- Function: lead a cable bundle out of the open end of a robot's elbow drum, past the elbow motor, and fix it where its free loop begins.
- Datum: the elbow axis is z. The drum's end face is z = 0, and the guard lies on the −z side.
- Drum end: a ring from 54 to 62 mm radius (from 57 mm where the bundle comes out), with M4 threads 9 mm deep at (33.3, 47.5) and (2.0, 58.0).
- Motor: comes out through the ring and reaches 33 mm from the axis on the +y side.
- Bundle: 15 mm thick. It comes out of the drum near (−30, 37), and must leave toward +z from (−82, 49, 3), in the direction (−3, −1, 3).
- Beyond that point the loop swings with the elbow through 160°. None of that movement may reach the cables inside the drum.
- The bundle is already laid when the guard is fitted.
- Visitors may touch it.
- Needed: 300 a year.

The bundle has to turn round inside 34 mm of depth and go back past the drum, so the guard is a long shallow box, 224 × 37.5 mm, with 2.5 mm walls. Its inner side stands 36.5 mm from the axis, 3.5 mm clear of the motor. The long edges and the head are rounded, since people can touch them. The tail runs on to x = −140. The moving arm can bring its end face against a visitor, and square edges would be sharp there, so they are rounded to 2 mm. The 2.5 mm wall keeps its thickness behind them.

The back is open from x = −90 to −7. That lets the guard go on over the laid bundle, and serves as both entry and exit. At the exit a barbed tongue follows the bundle's slanting direction. The cable tie on it stops the loop's movement there.

Two 11 mm wells carry the M4 screws. Their heads sit deep inside, on 5 mm of plastic, so short 12 mm screws reach the drum with 7 mm of thread.

PA12, sintered from powder, forms box, wells and slanted tongue as one piece without tooling.

CAD program (CadQuery, mm):

```python
"""Cable guard."""

import math
import cadquery as cq

CLEAR = {3: 3.4, 4: 4.5, 5: 5.5, 6: 6.6, 8: 9, 10: 11, 12: 13.5}
HEAD_BORE = {3: 6.5, 4: 7.5, 5: 9.5, 6: 11, 8: 14, 10: 18, 12: 19.5}
GUARD_DEPTH = 34
GUARD_WALL = 2.5
GUARD_HEAD = 63
GUARD_TAIL = -140
GUARD_EXIT = (-82, 49, 3)  # the bundle leaves its back here, tied to a tongue
WRIST_BUNDLE = 15


def under(z):
    return cq.Plane((0, 0, z), (1, 0, 0), (0, 0, -1))


def polar(r, angle):
    return r * math.cos(math.radians(angle)), r * math.sin(math.radians(angle))


GUARD_SPOTS = [polar(58, a) for a in (55, 88)]


def pocket(at, length, width, radius, depth):
    return cq.Workplane("XY", origin=(*at, 0)).rect(length, width).extrude(-depth).edges("|Z").fillet(radius)


def tie_tongue(plane, r, root, tip):
    """Lies on the +x side of a bundle that runs along the plane's y; a barb keeps the tie on."""
    barb = math.copysign(2.5, root - tip)
    points = [(r, root), (r + 4, root), (r + 4, tip + barb), (r + 5.5, tip + barb), (r + 5.5, tip), (r + 1, tip), (r, tip + barb)]
    return cq.Workplane(plane).polyline(points).close().extrude(6, both=True)


def guard_body(wall):
    """The guard's outside, or with a wall the room in it. Its back lies on z = 0, the elbow axis is the z axis."""
    tail = GUARD_TAIL + wall
    head = GUARD_HEAD + 21 - wall
    points = [(tail, 36.5 + wall), (head, 36.5 + wall), (head, 74 - wall), (-10, 74 - wall), (tail, 63 - wall)]
    plan = (
        cq.Sketch()
        .polygon(points + points[:1])
        .vertices(">Y and (not >X)")
        .fillet(900)
        .reset()
        .vertices(">X")
        .fillet(18 - wall)
        .reset()
    )
    return (
        cq.Workplane("XY", origin=(0, 0, -wall))
        .placeSketch(plan)
        .extrude(-(GUARD_DEPTH - 2 * wall))
        .faces("|Z")
        .edges("not <X")
        .fillet(12 - wall)
    )


guard = guard_body(0).faces("<X").edges().fillet(2)  # the tail's end can meet a visitor
guard = guard.cut(guard_body(GUARD_WALL))

# screw wells
guard = guard.union(cq.Workplane("XY").pushPoints(GUARD_SPOTS).circle(5.5).extrude(-(GUARD_DEPTH - 1.5)))

guard = guard.cut(pocket((-38, 40), 62, 32, 6, 24))  # the bundle enters here
guard = guard.cut(pocket((GUARD_EXIT[0] + 12, GUARD_EXIT[1] + 2), 40, WRIST_BUNDLE + 4, 6, 10))  # open along its back, so that it goes on over the bundle

# the bundle leaves along (-3, -1, 3), the y of this plane
guard = guard.union(tie_tongue(cq.Plane(GUARD_EXIT, (-1, 0, -1), (-1, 6, 1)), WRIST_BUNDLE / 2, -4, 27))

guard = (
    guard.copyWorkplane(cq.Workplane(under(-GUARD_DEPTH)))
    .pushPoints([(x, -y) for x, y in GUARD_SPOTS])
    .cboreHole(CLEAR[4], HEAD_BORE[4], GUARD_DEPTH - 5, GUARD_DEPTH)
)

result = guard
```
